A steel cabinet door, 250 mm wide, 34 mm deep and 775 mm high, needs its free edge closed and stiffened from front to back. Measure from the door's centre line, front plane and bottom. The perforated front sheet turns back 99 mm out, at 35 degrees, and its wing lies behind this part. A brace across the door reaches 96 mm out between heights of 547 and 597 mm, with its rear face 32.8 mm back. End plates lie at 9.5 and 765 mm. When the door shuts, rubber bumpers 105 mm out, at heights of 67 and 707 mm, meet this part 34 mm behind the front plane. The lock's hub comes out to 78 mm. People pull the door by this edge. It is visible, indoors, and made 600 times a year.

One folded strip can be the slanted front edge, the door's side and the rear flange together. From 99 mm out it slants back 18 mm to the full half-width of 125 mm, runs 16 mm straight back, and returns inward to 84 mm.

The return gives the bumpers a flat seat and laps the brace by 12 mm for welding, which closes a box across the door. It stops 6 mm short of the lock's hub. The slant lies on the sheet's wing, so that joint is a long lap too.

I use 1.2 mm DC01: the folds give the stiffness, and the thin sheet bends neatly. The strip is laser-cut and has two bends. The return goes first, then the slant, under a gooseneck punch that reaches past it. Black powder covers the welded door's visible faces.

The part in OpenSCAD (millimetres):

```openscad
// Lock strip. The door's left edge: slanted face, side and return flange.
// z = 0 is the floor under the cabinet, 93 below the door's bottom.

$fn = 96;

WIDTH = 250;
HEIGHT = 868;
HALF = WIDTH / 2;
BODY_BOTTOM = 93;
SKIN_T = 1.2;
DOOR_BACK = 34;
DOOR_CHAMFER = 18;
STRIP_X = 99;         // where an edge strip begins on the face
STRIP_RETURN_X = 84;  // where its rear flange ends

function unit(v) = v / norm(v);
function left(w) = [-w.y, w.x];

// One face of a folded sheet, with its left-hand bends rounded to r about centres 2 * t inside the line.
function face(points, t, r) =
    let (
        last = len(points) - 1,
        ways = [for (i = [0 : last - 1]) unit(points[i + 1] - points[i])]
    )
    [
        points[0] + left(ways[0]) * (2 * t - r),
        for (k = [1 : last - 1])
            let (
                a = ways[k - 1],
                b = ways[k],
                centre = points[k] + (left(a) + left(b)) * 2 * t / (1 + a * b),
                start = atan2(-a.x, a.y),
                turn = acos(a * b),
                steps = ceil($fn * turn / 360)
            )
            for (i = [0 : steps])
                let (angle = start + turn * i / steps)
                centre + r * [cos(angle), sin(angle)],
        points[last] + left(ways[last - 1]) * (2 * t - r)
    ];

// The section of a folded sheet: one face runs through points, the metal lies to their left.
module bent(points, t) {
    outer = face(points, t, 2 * t);
    inner = face(points, t, t);
    polygon(concat(outer, [for (i = [len(inner) - 1 : -1 : 0]) inner[i]]));
}

module strip_section() {
    bent([
        [-STRIP_RETURN_X, DOOR_BACK],
        [-HALF, DOOR_BACK],
        [-HALF, DOOR_CHAMFER],
        [-STRIP_X, 0]
    ], SKIN_T);
}

translate([0, 0, BODY_BOTTOM])
    linear_extrude(height = HEIGHT - BODY_BOTTOM)
        strip_section();
```
